- Holds 10 litres of crop spray under a drone's body, with some air above, and drains fully.
- Datum: centre of the body's underside; x right, y forward, depths downward.
- Four lugs, 22 mm across the foot and 12.5 mm high, hang it at (±48, ±80). A 10 g landing with a full tank loads each with about 270 N.
- Leg clamps reach depth 24 outside x = ±77, at y = ±97. 18 mm legs run from (±96, ±152) at depth 12 to (±195, ±255) at depth 470, with 45 mm bends at the top.
- A 6 mm cable hangs at (38, -174).
- Filler spout: 52 mm across, 45.5 mm spigot, with a 118 degree conical shoulder between them; to be reached from the right, outside the body's edge at x = 122.
- Outlet spout: 40 mm across, 27.5 mm spigot, central and lowest.
- Breather: 8 mm hole at the top.
- Sun, pesticides; 200 a year.

I rotomould it in UV-stabilised HDPE, which stands up to the sun and the chemicals and can be welded to lugs and spouts of the same plastic. At 200 a year a simple two-part mould pays; it parts through the neck. The wall is 3 mm, and a landing puts 0.7 MPa on a lug's weld.

The body is a 285 mm square with 45 mm corners, turned 45 degrees so that its flat flanks face the legs and pass the cable. Its shoulders lie at depth 26.5, just under the clamps. A crown of 136 x 230 mm rises between them to meet the lugs.

Below, a 41 degree cone leads to a flat foot with a 28 mm hole for the outlet. The square part holds about 7.8 L and the cone 2.5, less what the cone cuts off the corners.

A 52 mm neck leaves the right-hand corner and turns up at x = 268, well outside the body. It ends in a conical seat that centres the filler spout for welding. The breather's hole is in the crown's middle, where tilting moves the level least.

The model, in build123d:

```python
"""Tank. z runs up from the ground; the brief's datum, the body's underside, lies at z = 479.5."""

import math
from build123d import *

TANK_SIDE, TANK_CORNER, TANK_TOP, TANK_EDGE, TANK_BLEND, TANK_WALL = 285, 45, 453, 13, 3, 3
CONE_Z, CONE_FOOT, CONE_ROUND, CONE_ANGLE = 244, 54, 8, 41  # 10 litres lie under the neck's roof; the air above it is the head space
SUMP_HOLE = 28
CROWN, CROWN_CORNER, CROWN_EDGE, CROWN_TOP = (136, 230), 30, 7, 467
NECK_D = 52
NECK_Z = 423
NECK_X = 268
NECK_BEND = 30
NECK_TOP = 459
MOUTH_Z = 478
NECK_SEAT = 118
VENT_AT = (0, 0)
VENT_HOLE = 8


def cosd(angle):
    return math.cos(math.radians(angle))


def tand(angle):
    return math.tan(math.radians(angle))


def outline(corners, plane=Plane.XZ, ease=chamfer):
    """A closed outline. A corner with a third number is chamfered by it, or rounded with ease=fillet."""
    with BuildSketch(plane) as sketch:
        with BuildLine():
            Polyline(*[corner[:2] for corner in corners], close=True)
        make_face()
        for u, v, size in (corner for corner in corners if len(corner) == 3):
            ease(sketch.vertices().sort_by_distance((u, v, 0))[0], size)
    return sketch.sketch


def disc(d, plane, at=((0, 0),), bore=0):
    """Circles or rings on a plane."""
    with BuildSketch(plane) as sketch:
        with Locations(*at):
            Circle(d / 2)
            if bore:
                Circle(bore / 2, mode=Mode.SUBTRACT)
    return sketch.sketch


def pad(size, radius, z=0, at=(0, 0), turn=0):
    """A level rectangle with round corners."""
    with BuildSketch(Plane.XY.offset(z)) as sketch:
        with Locations(at):
            RectangleRounded(size[0], size[1], radius, rotation=turn)
    return sketch.sketch


def bent_line(corners, radii):
    """Straights joined by arcs, as (point, direction) at the ends and middles: one straight, then an arc and a straight for each corner."""
    corners = [Vector(corner) for corner in corners]
    radii = radii if isinstance(radii, (list, tuple)) else [radii] * len(corners)
    marks = [(corners[0], (corners[1] - corners[0]).normalized())]
    for before, corner, after, radius in zip(corners, corners[1:], corners[2:], radii):
        into, out = (corner - before).normalized(), (after - corner).normalized()
        half = into.get_angle(out) / 2
        reach = radius * tand(half)
        middle = corner + (out - into).normalized() * radius * (1 / cosd(half) - 1)
        marks += [(corner - into * reach, into), (middle, (into + out).normalized()), (corner + out * reach, out)]
    return marks + [(corners[-1], (corners[-1] - corners[-2]).normalized())]


def bent_tube(corners, radii, d, bore):
    """A tube or hose along straights and arcs."""
    marks = bent_line(corners, radii)
    points = [point for point, _ in marks]
    with BuildPart() as tube:
        with BuildLine() as path:
            for k in range(0, len(points) - 1, 3):
                Line(points[k], points[k + 1])
                if k + 3 < len(points):
                    ThreePointArc(*points[k + 1:k + 4])
        sweep(disc(d, Plane(points[0], z_dir=marks[0][1]), bore=bore), path.wire())
    return tube.part


def tank_form(inset, run_out=0):
    """The tank's outside, or the room inset within it; the neck runs out past its end."""
    foot, floor, reach = CONE_FOOT / 2 - inset * tand(CONE_ANGLE / 2), CONE_Z + inset, TANK_SIDE
    top, crown_top = TANK_TOP - inset, CROWN_TOP - inset
    with BuildPart() as form:
        revolve(outline([(0, floor), (foot, floor, CONE_ROUND - inset), (reach, floor + (reach - foot) * tand(CONE_ANGLE)), (0, MOUTH_Z + reach)], ease=fillet), Axis.Z)
        extrude(pad([TANK_SIDE - 2 * inset] * 2, TANK_CORNER - inset, top, turn=45), -top, mode=Mode.INTERSECT)
        flanks = form.faces().filter_by(GeomType.CONE)[0].edges().filter_by(lambda edge: edge.center().Z > CONE_Z + 30 and edge.geom_type != GeomType.LINE)
        fillet(flanks + form.edges().group_by(Axis.Z)[-1], TANK_EDGE - inset)
        extrude(pad([size - 2 * inset for size in CROWN], CROWN_CORNER - inset, top), crown_top - top)
        fillet(form.edges().group_by(Axis.Z)[-1], CROWN_EDGE - inset)
        fillet(form.faces().filter_by(Plane.XY).sort_by(Axis.Z)[-2].inner_wires()[0].edges(), TANK_BLEND + inset)
        add(bent_tube([(TANK_SIDE / 3, 0, NECK_Z), (NECK_X, 0, NECK_Z), (NECK_X, 0, NECK_TOP + run_out)], NECK_BEND, NECK_D - 2 * inset, 0))
        root = [edge for edge in form.edges(Select.NEW) if edge.geom_type == GeomType.BSPLINE and edge.center().X < NECK_X - 2 * NECK_BEND]
        fillet(root, TANK_BLEND + inset)
    return form.part


with BuildPart() as tank:
    add(tank_form(0))
    add(tank_form(TANK_WALL, 1), mode=Mode.SUBTRACT)
    with Locations((*VENT_AT, CROWN_TOP)):
        Hole(VENT_HOLE / 2, 2 * TANK_WALL)
    with Locations((NECK_X, 0, NECK_TOP)):
        CounterSinkHole(NECK_D / 2 - TANK_WALL - 1, NECK_D / 2, TANK_WALL, NECK_SEAT)
    extrude(disc(SUMP_HOLE, Plane.XY.offset(CONE_Z)), TANK_WALL, mode=Mode.SUBTRACT)

result = tank.part
```
